We need the plate that carries a drone's battery and, in front, its payload. Datum: top face, centre line; x sideways, y aft.

- Four 6 mm posts with M3 threads stand on top at (±55.5, −70) and (±55.5, 64) and hang the plate from the frame.
- The payload's M3 threads meet the underside at (±21, −93) and (±21, −51). In a hard landing it pulls 80 N down, and the battery presses as much.
- The belly shell's M3 threads meet it at (±30, −10) and (±30, 80).
- The battery tray lies flat on top, with 5.7 mm pegs at (±51.5, 0). The pack slides over it, so nothing may stand proud.
- Two 6.5 mm drain pipes come down at (±46, −92) and bend aft at a 16 mm radius, with their axes ending 6.5 below the datum.
- Leads pass at (−9.5, −91.5).

Room: x within ±58.8, y from −98.2 to 88.3. Damp air. 150 a year.

The plate must be flat on top, light, and stiff between the front posts. I cut it by laser from 6061-T6 sheet, 2.5 mm thick, and anodise it. Aluminium sheet is stocked at 2.5 and 3 mm, and the thinner is strong enough. The belly's threads are placed for a plate of 2.66 mm, which isn't stocked, so I ask the belly shell's designer to raise them 0.16 mm to meet the underside.

The payload and belly screws go in from above with countersunk heads. A 6.72 mm countersink on a 3.4 mm hole is 1.66 mm deep and leaves 0.84 mm of straight hole below.

Between the front posts, 40 N on each side acts 34.5 mm inside its post: 1,380 N mm. Across two countersinks 46.6 mm of width remains, a section modulus of 48.5 mm³, so the stress is 28 MPa. Three windows, 76 mm wide, take out weight behind the payload. The strips beside them carry the battery: 40 x 134/8 = 670 N mm over 15.2 mm³, or 44 MPa, still low for this alloy.

The front edge is notched round both pipe bends and set back to y −87 in the middle for the leads. The notches' rear edge is at y −78. At the plate's underside it lies 12.17 mm from the bend's centre, and the pipe begins at 12.75, so 0.58 mm is left. At y −80 it would be only 0.1 mm, too little for a bent pipe. Two 6 mm holes locate the tray's pegs.

The model, in build123d:

```python
"""Floor. Its top face, the brief's datum, lies at z = 288."""

import math
from build123d import *

CLEAR = {2: 2.4, 2.5: 2.9, 3: 3.4, 4: 4.5}
GIMBAL_Y = -72  # middle of the payload's four screws
DRAIN_X = 46
FLOOR_TOP = 288
FLOOR_T = 2.5  # a stocked sheet
FLOOR_END = 88
FLOOR_Z = FLOOR_TOP - FLOOR_T
POSTS = [(s * 55.5, y) for y in (-70, 64) for s in (1, -1)]
FLOOR_SINK, BELLY_SCREWS = 6.72, [(s * 30, y) for y in (-10, 80) for s in (1, -1)]
TRAY_PEG_D, TRAY_PEGS = 6, [(51.5, 0), (-51.5, 0)]
MOUNT_PITCH = 42
CUT = Mode.SUBTRACT


def sin(degrees):
    return math.sin(math.radians(degrees))


def cos(degrees):
    return math.cos(math.radians(degrees))


def grid(across, along, centre=(0, 0)):
    return [(centre[0] + s * across / 2, centre[1] + t * along / 2) for t in (-1, 1) for s in (1, -1)]


def both_sides(half):
    """A closed outline from its half at positive first coordinates."""
    return half + [(-p[0], *p[1:]) for p in reversed(half)]


MOUNT_SPOTS = grid(MOUNT_PITCH, MOUNT_PITCH, (0, GIMBAL_Y))


def level(z=0):
    """Sketch in x, y; it grows toward +z."""
    return Plane.XY.offset(z)


def outline(plane, corners):
    """A polygon; a corner's third number is its radius."""
    edges, ends = [], []
    for before, corner, after in zip(corners[-1:] + corners[:-1], corners, corners[1:] + corners[:1]):
        at = Vector(corner[:2])
        back, ahead = (Vector(before[:2]) - at).normalized(), (Vector(after[:2]) - at).normalized()
        radius, half = (corner[2] if len(corner) > 2 else 0), back.get_angle(ahead) / 2
        reach = radius * cos(half) / sin(half)
        ends.append((at + back * reach, at + ahead * reach))
        if radius:
            edges.append(Edge.make_three_point_arc(ends[-1][0], at + (back + ahead).normalized() * (radius / sin(half) - radius), ends[-1][1]))
    edges += [Edge.make_line(a[1], b[0]) for a, b in zip(ends, ends[1:] + ends[:1]) if (a[1] - b[0]).length > 1e-6]
    with BuildSketch(plane) as sketch:
        make_face(edges)
    return sketch.sketch


def panel(plane, a0, a1, b0, b1, radius=0):
    with BuildSketch(plane) as sketch, Locations(((a0 + a1) / 2, (b0 + b1) / 2)):
        if radius:
            RectangleRounded(abs(a1 - a0), abs(b1 - b0), radius)
        else:
            Rectangle(abs(a1 - a0), abs(b1 - b0))
    return sketch.sketch


def discs(plane, diameter, spots=((0, 0),), bore=0):
    with BuildSketch(plane) as sketch, Locations(*spots):
        Circle(diameter / 2)
        if bore:
            Circle(bore / 2, mode=CUT)
    return sketch.sketch


notch = [(DRAIN_X - 5, -89, 3), (DRAIN_X - 5, -78, 3), (DRAIN_X + 6, -78, 4)]  # round the drain pipe's bend, 0.58 clear of it
with BuildPart() as floor:
    extrude(outline(level(FLOOR_Z), both_sides([(13, -87, 3), (13, -98, 2), (29, -98, 4), *notch, (58.6, -75, 4), (58.6, 72, 4), (53, FLOOR_END, 4)])), FLOOR_T)
    for y0, y1 in ((-38, -18), (-2, 32), (40, 72)):
        extrude(panel(level(FLOOR_Z), -38, 38, y0, y1, 8), FLOOR_T, mode=CUT)
    extrude(discs(level(FLOOR_Z), CLEAR[3], POSTS), FLOOR_T, mode=CUT)
    extrude(discs(level(FLOOR_Z), TRAY_PEG_D, TRAY_PEGS), FLOOR_T, mode=CUT)
    with Locations(*[(x, y, FLOOR_TOP) for x, y in BELLY_SCREWS + MOUNT_SPOTS]):
        CounterSinkHole(CLEAR[3] / 2, FLOOR_SINK / 2, FLOOR_T, 90)

result = floor.part
```
